This is the main frame member of a 1:16 model tractor, 40 a year. Lengths count rearward from the front face of an upright plate, 39 wide and 7.5 thick, that stands on it 22 mm above its underside, with M3 threads at 3.75, 11 mm either side of centre. Two side rails, 33 mm apart inside, reach forward from that face and are screwed on at −18 and −6, 7 mm up. Above them swings the front axle's carrier, down to 15 mm over the underside. The rear axle block, 30 wide, sits 10 mm above the underside from 142 to 181, with M3 threads at 148.5 and 169.5, 10.5 either side of centre. Servo brackets screw to the flanks, 39 mm apart, at 125.5 and 137.5, 4.5 below the top. Motor leads with plugs come down through a 9 mm hole at 150 and must surface near 107. Bending reaches 4.3 Nm; low mass is wanted, and nothing may hang below the underside.

Everything bolts to this part in two directions, so it is one piece of 6061-T6 flat, milled and then drilled and tapped from both sides. It has three steps: a 33 mm wide tongue between the rails, a 39 × 22 mm body, and a 10 mm thick tail under the axle block.

A channel 29 mm wide and 17 mm deep, open below, takes out about 130 g. It leaves 5 mm walls and a 5 mm roof, where 4.3 Nm gives about 4 MPa. The channel stops at 115, so the servo brackets' screws find solid metal.

A duct 10 mm wide and 7 mm deep leads the cables from the tail into the channel, and a 9 mm hole in the roof lets the plugs out on top. Duct and channel are open below, so slack in loose leads could slip down through the holes and hang below the underside, which is not allowed. A cable tie prevents this: once the leads are drawn up so that none lies slack in duct or channel, it is pulled tight round them just above the hole in the roof, and its end is left 15 mm long so that it cannot slip through. Foam pressed into the duct would not be enough, as the hole in the roof lies ahead of the duct and slack could still come down there. To draw a motor out, the tie is cut, and a new one is fitted afterwards. All screws from below sit in counterbores. Those for the upright plate are deep enough to leave 11 mm under the head, so an M3 × 16 screw serves.

The model, in OpenSCAD:

```openscad
// Backbone. The origin is the centre of the front axle, with y rearward and z up: the upright plate's front face is at y = 65, the underside at z = -36.

$fn = 96;

WHEELBASE = 224;
// half widths of the frame and of the rear axle block
FRAME_HALF = 19.5;
BLOCK_HALF = 15;
// 30 of ground clearance
BELLY_Z = -36;
RAIL_TOP = -22;
BACKBONE_TOP = -14;
TIE_Y = 13.5;
HORN_R = 14;
REAR_SERVO_Y = -TIE_Y - HORN_R;
REAR_PLATE = [65, 72.5];
TAIL_LEAD_Y = -9;
GROMMET_D = 9;
RAIL_T = 3;
TONGUE_Y = 42;
RAIL_SCREWS = [[47, -29], [59, -29]];
REAR_FOOT_X = 11;
CHANNEL = [80, 180];
BACKBONE_LEAD_Y = 172;
DUCT_TOP = BELLY_Z + 7;
BLOCK_Y = [-17, 22];
BLOCK_BOTTOM = -26;
TAIL_SCREWS = [for (x = [-10.5, 10.5], y = [-10.5, 10.5]) [x, y]];
BRACKET_SCREW = [6, -18.5];
PITCH = 0.5;
CLEAR = 3.2;
SINK = 3.1;
LEAD = 0.3;

RAIL_X = FRAME_HALF - RAIL_T;
FOOT_GRIP = 11;  // the metal under the heads of the screws that hold the upright plate

step = WHEELBASE + BLOCK_Y[0];
end = WHEELBASE + BLOCK_Y[1];
eps = 0.01;

function both(half) = [-half, half];

module slab(x, y, z) {
    translate([x[0], y[0], z[0]])
        cube([x[1] - x[0], y[1] - y[0], z[1] - z[0]]);
}

module rounded_box(u, v, radius) {
    offset(r = radius) offset(delta = -radius)
        translate([u[0], v[0]])
            square([u[1] - u[0], v[1] - v[0]]);
}

// A pocket in the underside, up to z = top.
module pocket(x, y, radius, top) {
    translate([0, 0, BELLY_Z - eps])
        linear_extrude(top - BELLY_Z + eps)
            rounded_box(x, y, radius);
}

// The holes start at z = 0 and go up.
module hole(d, depth, lead = 0) {
    translate([0, 0, -eps]) {
        cylinder(d = d, h = depth + eps);
        if (lead > 0)
            cylinder(r1 = d / 2 + lead + eps, r2 = d / 2 - eps, h = lead + 2 * eps);
    }
}

module tapped(m, depth) {
    hole(m, depth);
    hole(m - PITCH, depth + 2 * PITCH);
}

module counterbored(depth, sink = SINK) {
    hole(CLEAR, depth + eps);
    hole(6, sink);
}

module both_sides() {
    children();
    mirror([1, 0, 0]) children();
}

difference() {
    union() {
        slab(both(FRAME_HALF), [REAR_PLATE[0], step], [BELLY_Z, BACKBONE_TOP]);
        slab(both(RAIL_X), [TONGUE_Y, REAR_PLATE[0]], [BELLY_Z, RAIL_TOP - 2]);
        slab(both(BLOCK_HALF), [step, end], [BELLY_Z, BLOCK_BOTTOM]);
    }

    pocket(both(FRAME_HALF - 5), CHANNEL, 5.5, BACKBONE_TOP - 5);
    pocket(both(5), [CHANNEL[1] - 12, WHEELBASE + TAIL_LEAD_Y + 5.5], 4.5, DUCT_TOP);

    translate([0, WHEELBASE + TAIL_LEAD_Y, BLOCK_BOTTOM])
        rotate([180, 0, 0]) hole(GROMMET_D, 4);
    // a cable tie just above it keeps the leads from slipping down
    translate([0, BACKBONE_LEAD_Y, BACKBONE_TOP])
        rotate([180, 0, 0]) hole(GROMMET_D, 6, LEAD);

    for (p = TAIL_SCREWS)
        translate([p[0], WHEELBASE + p[1], BELLY_Z])
            counterbored(BLOCK_BOTTOM - BELLY_Z);

    both_sides() {
        translate([REAR_FOOT_X, (REAR_PLATE[0] + REAR_PLATE[1]) / 2, BELLY_Z])
            counterbored(BACKBONE_TOP - BELLY_Z, BACKBONE_TOP - BELLY_Z - FOOT_GRIP);
        for (p = RAIL_SCREWS)
            translate([RAIL_X, p[0], p[1]])
                rotate([0, -90, 0]) tapped(3, 5.8);
        for (t = [1, -1])
            translate([FRAME_HALF, WHEELBASE + REAR_SERVO_Y + t * BRACKET_SCREW[0], BRACKET_SCREW[1]])
                rotate([0, -90, 0]) tapped(3, 6.8);
    }
}
```
